A floor robot charges by standing on a dock whose spring contacts press up against two of these contacts. Datum: middle of the contact's lower face, y to the rear, z up, mm.

- The bottom cover lies below z = 0 and has a window of 20 x 19 through which the dock reaches the contact.
- Two chassis ribs, at x = ±6 and 18 long, back it at z = 0.61.
- The chassis floor lies from z = 5 to 8. It has two slots, 6.4 x 1.2, centred at y = ±11.7.
- The contact must stay in the chassis when the cover is off.
- A power lead is soldered to it above the floor.
- It carries 1.25 A at 22 V, and its face must stay bright in household air.
- Needed: 4,000 a year.

Nickel silver suits both ends of this job: it takes solder and resists tarnish where the dock touches. The blank is laser-cut from 0.61 mm sheet, which fills the gap between cover and ribs, so the dock's springs can't push it in.

The face is 22 x 20.4 mm. It overlaps the window by 1 mm at the sides and 0.7 mm at the ends, and so can't fall through. A 6 mm wide tag is bent up at each end, 24 mm apart over their outsides, to pass the two slots. Inside bend radius equals the sheet's thickness.

The front tag is folded over the chassis floor once the plate is in, with 0.1 mm to spare, and needs no screw. The rear tag stays straight and ends at z = 16, which leaves 8 mm above the floor for the lead. Its section of 3.7 mm² is ample for 1.25 A.

CAD program (build123d, mm):

```python
"""Charging plate. A flat contact with a tag bent up at each end. The front tag is clinched over the chassis floor, the rear one takes the lead."""

import math
from build123d import *

DRAFT = 0.6
SHELL = 2.5
THICK = 3
COVER_Z = 8.5
FLOOR_Z = 16
COVER_TOP = COVER_Z + SHELL
FLOOR_TOP = FLOOR_Z + THICK
CHARGE_W = 22
CHARGE_L = 24
CHARGE_T = 0.61
CHARGE_TAG = 6
CHARGE_H = 16
CHARGE_CLINCH = 3
CHARGE_FLAT = CHARGE_L - 3.6


def outline(*corners):
    """A polygon; a corner (x, y, r) is rounded."""
    with BuildSketch() as sketch:
        points = [c[:2] for c in corners]
        clockwise = sum(a[0] * b[1] - b[0] * a[1] for a, b in zip(points, points[1:] + points[:1])) < 0
        Polygon(*(points[::-1] if clockwise else points), align=None)
        for corner in corners:
            if len(corner) > 2 and corner[2]:
                fillet(sketch.vertices().sort_by_distance((*corner[:2], 0))[0], corner[2])
    return sketch.sketch


def oblong(x0, x1, y0, y1, r=0):
    return outline((x0, y0, r), (x1, y0, r), (x1, y1, r), (x0, y1, r))


def centred(width, length, r=0):
    return oblong(-width / 2, width / 2, -length / 2, length / 2, r)


def prism(sketch, z0, z1, draft=DRAFT, plane=Plane.XY):
    """The sketch at z0, drawn to z1 and narrowing that way by the draft. Steps of 3 or less have none."""
    way = Vector(0, 0, math.copysign(1, z1 - z0))
    solids = []
    for face in sketch.faces():
        solid = Solid.extrude(Pos(0, 0, z0) * face, way * abs(z1 - z0))
        if draft and abs(z1 - z0) > 3.01:
            sides = [f for f in solid.faces() if abs(f.normal_at().Z) < 0.5]
            solid = solid.draft(sides, Plane((0, 0, z0), z_dir=way), draft)
        solids.append(plane.location * solid)
    return Part(Compound(solids).wrapped)


def pad(sketch, z0, z1, draft=DRAFT, plane=Plane.XY):
    add(prism(sketch, z0, z1, draft, plane))


CLINCH_Z = FLOOR_TOP + 0.1 - COVER_TOP
CLINCH_L = CLINCH_Z - CHARGE_T + 0.75 * math.pi * CHARGE_T + CHARGE_CLINCH  # the front tag's height before it is clinched
clinched = True

inner, outer, half = CHARGE_T, 2 * CHARGE_T, CHARGE_L / 2
tip = outer + CHARGE_CLINCH - half
front = ([(CHARGE_T - half, CLINCH_Z, inner), (tip, CLINCH_Z), (tip, CLINCH_Z + CHARGE_T), (-half, CLINCH_Z + CHARGE_T, outer)] if clinched else
         [(CHARGE_T - half, CLINCH_L), (-half, CLINCH_L)])
with BuildPart() as plate:
    side = outline((-half, 0, outer), (half, 0, outer), (half, CHARGE_H), (half - CHARGE_T, CHARGE_H), (half - CHARGE_T, CHARGE_T, inner), (CHARGE_T - half, CHARGE_T, inner), *front)
    pad(side, -CHARGE_TAG / 2, CHARGE_TAG / 2, 0, Plane.YZ)
    pad(centred(CHARGE_W, CHARGE_FLAT, 1), 0, CHARGE_T)

result = plate.part
```
